The junction box on the robot's arm is a folded aluminium box with 2 mm walls, and its lid needs something to screw down to. The lid is 2 mm thick and held by M4 × 10 screws. Their axes are 5 mm from the inner face of the wall; at the four corners that applies to both walls.

Between rim and lid lies 4 mm foam, which should end up squeezed to 2.7 mm however hard somebody tightens the screws. The foam has a 10.2 mm square hole round each screw. The box rim is 101.3 mm above its base, so the lid has to stop at 104. The box is out in the rain and its lid is opened for service. Six go in each box, 150 a year.

A 10 mm square bar puts its middle exactly 5 mm from any wall it touches, so the post locates itself in the corners and needs no jig dimension there. It is 6061, which welds to the aluminium box.

Each post is sawn 12 mm long and set with its top at 104 mm. It stands 2.7 mm proud of the rim and acts as a hard stop, so the foam can't be overtightened. The other 9.3 mm lies against the wall for welding.

An M4 thread goes right through. The screw reaches 7 mm into it past the lid and a 1 mm washer, 1.75 times its diameter, and 3 mm of metal is left around the thread. Sawing, drilling and tapping suit 150 a year.

All six screws sit inside the line where the foam seals on the rim. Under a bare head, water could creep through the lid's hole and down the thread, or across the post's top and down its sides. A blind thread would close only the first way. So each screw gets an M4 sealing washer under its head, 1 mm thick, with its rubber face on the lid.

The part in FreeCAD (millimetres):

```python
"""Lid post; z = 0 is its lower end, 92 mm above the box's base."""

import FreeCAD as App
import Part
from FreeCAD import Vector

length = 10
width = 10
thick = 12
d = 4  # M4 thread, open below; a sealing washer under the screw's head keeps the rain out
points = [(0, 0)]

bar = Part.makeBox(length, width, thick, Vector(-length / 2, -width / 2, 0))
for x, y in points:
    bar = bar.cut(Part.makeCylinder(d / 2, thick, Vector(x, y, 0)))

result = bar
Part.show(result)
```
